On top of a hollow, oil-filled 10 kV insulator, this part seals the end, lets trapped air out and takes the pull of an M12 nut on the central stem. Taking the insulator's top as zero, a rubber ring of 46 to 60 mm diameter, squeezed to 3.2 mm, lies on it, and the 12 mm stem is plain up to 26 mm and threaded above; firing can leave the insulator 9 mm longer or shorter. Earthed sheet stands 153 mm from the stem's axis and needs 120 mm of air. Up to about 0.3 bar, hot oil; 900 a year.

The air gap allows a radius of 33 mm, so the cap is 65 mm across, with its upper edge rounded to 6 mm to ease the electric field. A 2 mm skirt keeps the rubber ring from creeping outwards.

The insulator's scatter sets the heights. An O-ring groove, 16.1 mm in diameter, ends 16 mm above the insulator, so even 9 mm higher it still seals on plain stem. A 24 mm neck lifts the nut's seat to 37 mm, and 9 mm lower the nut still meets thread. The neck also raises the nut above the bleed screw's head.

Air gathers in a shallow room, 44 mm wide and 4 mm deep, under the cap. An M5 bleed hole 18 mm off centre opens into it.

Free-cutting brass conducts, resists weather and turns quickly. Seal face, room, bore and groove come from one chucking, which keeps them true to each other.

The part in CadQuery (millimetres):

```python
"""HV cap. z = 0 is its face on the rubber ring, 3.2 mm above the insulator's top; z points up."""

import cadquery as cq

SHEET = 2
CAP_BORE = 12.2
RING_GROOVE_D = 16.1
RING_GROOVE_W = 3.2
HV_CAP_D, HV_CAP_H, HV_CAP_NECK, HV_CAP_ROOM, HV_RING_Z, BLEED_R, CROWN_GASKET = 65, 18, (24, 34), (44, 4), 11, 18, (46, 60)


def boss(d, z0, z1):
    return cq.Workplane("XY", origin=(0, 0, z0)).circle(d / 2).extrude(z1 - z0)


ring_groove = boss(RING_GROOVE_D, HV_RING_Z - RING_GROOVE_W / 2, HV_RING_Z + RING_GROOVE_W / 2)
bleed = cq.Workplane("XY").center(BLEED_R, 0).circle(5 / 2).extrude(HV_CAP_H, both=True)

result = (
    boss(HV_CAP_D, -SHEET, HV_CAP_H)
    .faces(">Z").edges().fillet(6)
    .cut(boss(CROWN_GASKET[1], -SHEET, 0))
    .union(boss(HV_CAP_NECK[0], 0, HV_CAP_NECK[1]))
    .cut(boss(HV_CAP_ROOM[0], 0, HV_CAP_ROOM[1]))
    .cut(boss(CAP_BORE, -SHEET, HV_CAP_NECK[1]))
    .cut(ring_groove)
    .cut(bleed)
)
```
